Grippers are bolted to this part, the last turning piece of a 10 kg robot arm.

Datum: the tool face, measured back along the axis.
- Tool side to ISO 9409-1-63-4-M6: four M6 on a 63 mm circle, a 6 H7 dowel hole on the same circle, a 40 mm recess and an 80 mm spigot.
- Drive side: the reducer's output face is at 36 mm. It is 54 mm across, with six M5 threads, 10 mm deep, on a 27 mm circle. It stands 3 mm out of the reducer's fixed housing.
- A lip seal for a 60 mm track, from 19.5 to 27.5 mm. The flange is pushed into it from the front.
- The fixed nose ends at 19 mm.
- Load: 10 kg, 100 mm in front of the face; 800 N there when the arm hits a stop. Drive torque 29 N m at peak.
- Coolant spray; tools changed often.
- A gauge must find its zero position: at zero its blade enters an 8 mm notch in the nose's end, a quarter turn from the dowel hole, and one to match in this part.
- 300 a year.

Tools come and go here, and a seal runs on the same piece, so I choose C45 steel, turned, with its fits and seal track ground, and chrome-plated against coolant. Aluminium threads would wear, and so would a bare aluminium track.

The head is 16 mm thick: an 88 mm rim of 10 mm and the 6 mm spigot. That leaves 2 mm behind the drilled M6 holes, so they stay blind and no coolant gets through. Its back stands 3 mm off the nose.

A 60 mm neck runs through the seal, with a 30° cone at its end to spread the lip. A socket 2.5 mm deep centres it on the reducer.

Six M5 screws go in from the front, sunk below the floor of the 40 mm recess, so the tool covers them. A stop's 800 N acts 136 mm in front of their joint. That is 109 N m, or 2 × 109 / (6 × 0.0135) = 2.7 kN on the worst screw. The screws' holes run right through and come out behind the lip seal. With a bare joint, coolant from the recess would get into the nose, so I have the flange laid on the reducer's face with flange sealant, in a thin closed ring outside the six screws. Whenever the flange has been off, both faces are cleaned and sealed anew. An 8 mm notch in the back of the rim takes the zero gauge.

The part in build123d (millimetres):

```python
"""Tool flange. The origin is the wrist centre; the tool face lies at x = 160 and looks along +x."""

import math
from collections import namedtuple
from itertools import groupby
from build123d import *

WRIST = 160  # wrist centre to the tool face
LEAD = 0.5  # lead-in chamfer of seats and spigots
SEAL_LEAD = 3.5
LEAD_SLOPE = math.tan(math.radians(30))


def spot(axis, u, v, h):
    """The point at (u, v) across an axis and h along it."""
    return Vector({"x": (h, u, v), "y": (u, h, v), "z": (u, v, h)}[axis])


def polar(radius, angle, about=(0, 0)):
    return about[0] + radius * math.cos(math.radians(angle)), about[1] + radius * math.sin(math.radians(angle))


def circle_of(pcd, count, first=0, about=(0, 0)):
    return [polar(pcd / 2, first + 360 * k / count, about) for k in range(count)]


def wraps(circles):
    """A band laid anticlockwise round circles (u, v, r; r < 0 for a hollow): where it meets each, and the angle it wraps."""
    normals = [math.degrees(math.atan2(b[1] - a[1], b[0] - a[0]) - math.acos((a[2] - b[2]) / math.dist(a[:2], b[:2]))) for a, b in zip(circles, circles[1:] + circles[:1])]
    return [(normals[k - 1], (normals[k] - normals[k - 1]) % 360 - 360 * (c[2] < 0)) for k, c in enumerate(circles)]


def band(circles, inset=0, h=0, axis="z"):
    """The outline of lines and arcs round those circles."""
    if len(circles) == 1:
        return Wire.make_circle(circles[0][2] - inset, Plane(spot(axis, *circles[0][:2], h), z_dir=spot(axis, 0, 0, 1)))
    arcs = [[spot(axis, *polar(r - inset, start + turn * f, (u, v)), h) for f in (0, 0.5, 1)] for (u, v, r), (start, turn) in zip(circles, wraps(circles))]
    return Wire([e for a, b in zip(arcs, arcs[1:] + arcs[:1]) for e in (Edge.make_three_point_arc(*a), Edge.make_line(a[2], b[0]))])


def rounded(points, place, closed=False):
    """Edges through points (a, b) or (a, b, corner radius), set in space by place(a, b)."""
    runs = []
    for k, p in enumerate(points):
        at = place(*p[:2])
        if len(p) < 3:
            runs.append([at])
            continue
        back, on = [(place(*points[j % len(points)][:2]) - at).normalized() for j in (k - 1, k + 1)]
        half = math.radians(back.get_angle(on)) / 2
        runs.append([at + back * (p[2] / math.tan(half)), at + (back + on).normalized() * (p[2] / math.sin(half) - p[2]), at + on * (p[2] / math.tan(half))])
    edges = []
    for k, run in enumerate(runs):
        if len(run) == 3:
            edges.append(Edge.make_three_point_arc(*run))
        if closed or k < len(runs) - 1:
            edges.append(Edge.make_line(run[-1], runs[(k + 1) % len(runs)][0]))
    return edges


def turned(profile, axis="z", about=(0, 0)):
    """A solid of revolution from a closed profile (radius, height, corner radius); its seam lies underneath or behind."""
    way = (-1, 0) if axis == "z" else (0, -1)
    wire = Wire(rounded(profile, lambda r, h: spot(axis, about[0] + way[0] * r, about[1] + way[1] * r, h), True))
    return Solid.revolve(Face(wire), 360, Axis(spot(axis, *about, 0), spot(axis, 0, 0, 1)))


def cone(d0, h0, d1, h1, axis="z", about=(0, 0)):
    return turned([(0, h0), (d0 / 2, h0), (d1 / 2, h1), (0, h1)], axis, about)


Notch = namedtuple("Notch", "way level depth about heading start end")  # a milled slot that runs from one radius to another
Bolts = namedtuple("Bolts", "way head joint spots size length")  # head: the level it bears on; joint: where its thread begins
Metric = namedtuple("Metric", "pitch clear head sink key")  # ISO 261 pitch, ISO 273 hole, ISO 4762 head, counterbore, key
Pins = namedtuple("Pins", "way joint spots d length fit", defaults=(0.02,))
M = {3: Metric(0.5, 3.4, 5.5, 6.5, 2.5), 4: Metric(0.7, 4.5, 7, 8, 3), 5: Metric(0.8, 5.5, 8.5, 10, 4), 6: Metric(1, 6.6, 10, 11, 5),
     8: Metric(1.25, 9, 13, 15, 6), 10: Metric(1.5, 11, 16, 18, 8), 12: Metric(1.75, 13.5, 18, 20, 10)}
POINT = math.tan(math.radians(20)) / 2  # height of a 140 degree drill's point, over its diameter


def sign(way):
    return 1 if way[0] == "+" else -1


def place(way, level, about=(0, 0), turn=0):
    """A place on a face, with z looking out of it."""
    return Plane(spot(way[1], *about, level), spot(way[1], *polar(1, turn), 0), spot(way[1], 0, 0, sign(way))).location


def cut_at(way, level, spots, profile):
    """Takes a round form (radius, depth) out of the part being built, at each spot."""
    tool = turned([(0, -profile[0][1]), *[(r, -depth) for r, depth in profile if r], (0, -profile[-1][1])])
    add([tool.moved(place(way, level, p)) for p in spots], mode=Mode.SUBTRACT)


def grip(bolts):
    return abs(bolts.head - bolts.joint)


def thread_depth(bolts):
    return math.ceil(bolts.length - grip(bolts) + 1.5 * M[bolts.size].pitch)


def tap(bolts, through=0, point=POINT):
    """Tapped holes: blind, over three pitches of drilled hole, or through a wall so thick."""
    r, core, depth = bolts.size / 2, bolts.size - M[bolts.size].pitch, thread_depth(bolts)
    drilled = depth + 3 * M[bolts.size].pitch
    cut_at(bolts.way, bolts.joint, bolts.spots, [(r, -0.1), (r, through + 0.1)] if through else [(r, -0.1), (r, depth), (core / 2, depth), (core / 2, drilled), (0, drilled + core * point)])


def drill(bolts, sunk=0):
    """Clearance holes, with a counterbore or spot face so deep."""
    size = M[bolts.size]
    cut_at(bolts.way, bolts.head, bolts.spots, ([(size.sink / 2, -sunk), (size.sink / 2, 0), (size.clear / 2, 0)] if sunk else [(size.clear / 2, -0.1)]) + [(size.clear / 2, grip(bolts) + 0.1)])


def pin_depth(pins):
    return pins.length / 2 + 1


def pin_hole(pins, mate):
    return pins.d + (pins.fit if mate else -pins.fit)


def ream(pins, mate=False):
    """Blind holes for dowels, in the piece that holds them or in its mate."""
    r, pilot, deep, way = pin_hole(pins, mate) / 2, pins.d - 0.2, pin_depth(pins), "+-"[(pins.way[0] == "+") == mate] + pins.way[1]
    cut_at(way, pins.joint, pins.spots, [(r, -0.1), (r, deep), (pilot / 2, deep), (pilot / 2, deep + 1), (0, deep + 1 + pilot * POINT)])


def notch_outline(notch):
    half = math.copysign(ZERO_KEY / 2, notch.end - notch.start)
    return [(*polar(r + half, notch.heading, notch.about), ZERO_KEY / 2) for r in (notch.start, notch.end)]


def zero_notches(*notches):
    for notch in notches:
        up = sign(notch.way)
        add(Solid.extrude(Face(band(notch_outline(notch), 0, notch.level + up, notch.way[1])), spot(notch.way[1], 0, 0, -up * (notch.depth + 1))), mode=Mode.SUBTRACT)


NOSE_X = 104
CAP_R = 47
CAP_END = 141
TOOL_RIM, TOOL_BACK = 88, 144
TOOL_PCD, TOOL_SPIGOT, TOOL_RECESS, TOOL_STEP, TOOL_DOWEL = 63, 80, 40, 6, 6  # ISO 9409-1-63-4-M6
Wave = namedtuple("Wave", "size ratio rated peak od flange pcd count screw body depth out length bore shaft out_d out_pcd out_count out_screw in_d in_pcd in_count in_screw grams")
J6_GEARING = Wave(17, 50, 16, 34, 84, 7, 74, 8, 3, 64, 28.5, 20, 56.5, 0, 16, 54, 27, 6, 5, 32, 25.5, 4, 3, 900)
Ring = namedtuple("Ring", "d od width")
TUBE_SEAL = Ring(60, 80, 8)
RECESS = 2.5
J6_FACE = NOSE_X + J6_GEARING.out
# These holes lead from the recess to the joint behind the lip seal, so the joint is laid on flange sealant, in a ring outside them
FLANGE_SCREWS = Bolts("+x", J6_FACE + 22, J6_FACE, circle_of(J6_GEARING.out_pcd, J6_GEARING.out_count), J6_GEARING.out_screw, 30)
TOOL_HOLES = Bolts("+x", WRIST, WRIST, circle_of(TOOL_PCD, 4, 45), 6, 8)
TOOL_PIN = Pins("+x", WRIST, [polar(TOOL_PCD / 2, 90)], TOOL_DOWEL, 14, 0)  # H7; the tool brings it
ZERO_KEY = 8
J6_NOTCHES = Notch("+x", CAP_END, 8, (0, 0), 0, CAP_R - 4.5, CAP_R + 1), Notch("-x", TOOL_BACK, 4, (0, 0), 0, TOOL_RIM / 2 - 9, TOOL_RIM / 2 + 1)
Round = namedtuple("Round", "axis start outer inner grooves reliefs cones", defaults=((), (), ()))
TOOL_FLANGE = Round("x", J6_FACE - RECESS, [(TUBE_SEAL.d, TOOL_BACK), (TOOL_RIM, WRIST - TOOL_STEP), (TOOL_SPIGOT, WRIST)], [(J6_GEARING.out_d, J6_FACE), (0, WRIST - TOOL_STEP), (TOOL_RECESS, WRIST)], cones=[J6_FACE - RECESS])


def contour(piece, inside):
    """The outer or inner contour as (radius, level) from start to end, with a lead-in at each edge that stands out."""
    steps, way = (piece.inner, 1) if inside else (piece.outer, -1)
    out, level = [], piece.start
    for k, (d, end) in enumerate(steps):
        before, after = [not 0 <= j < len(steps) or (steps[j][0] - d) * way > 0 for j in (k - 1, k + 1)]
        lead = LEAD * (d > 8 or not inside)
        first, last = [(SEAL_LEAD * LEAD_SLOPE, SEAL_LEAD) if edge in piece.cones and not inside else (lead, lead) for edge in (level, end)]
        out += [(d / 2 + way * first[0], level), (d / 2, level + first[1])] if before and lead else [(d / 2, level)]
        out += [(d / 2, end - last[1]), (d / 2 + way * last[0], end)] if after and lead else [(d / 2, end)]
        level = end
    return [p for k, p in enumerate(out) if not k or math.dist(p, out[k - 1]) > 1e-6]


def blank(piece):
    """The turned piece before its holes and notch."""
    with BuildPart() as part:
        add(turned([(0, piece.start), *contour(piece, False), (0, piece.outer[-1][1])], piece.axis))
        for hollow, run in groupby(contour(piece, True), lambda p: p[0] > 0):
            if hollow and (points := list(run)):
                add(turned([(0, points[0][1]), *points, (0, points[-1][1])], piece.axis), mode=Mode.SUBTRACT)
        for d, a, b in piece.grooves:
            add(turned([(d / 2, a), (d, a), (d, b), (d / 2, b)], piece.axis), mode=Mode.SUBTRACT)
        for d, a, b in piece.reliefs:
            add(cone(d, a, d, b, piece.axis), mode=Mode.SUBTRACT)
    return part.part


with BuildPart() as flange:
    add(blank(TOOL_FLANGE))
    drill(FLANGE_SCREWS, 9)
    tap(TOOL_HOLES)
    ream(TOOL_PIN)
    zero_notches(J6_NOTCHES[1])

result = flange.part
```
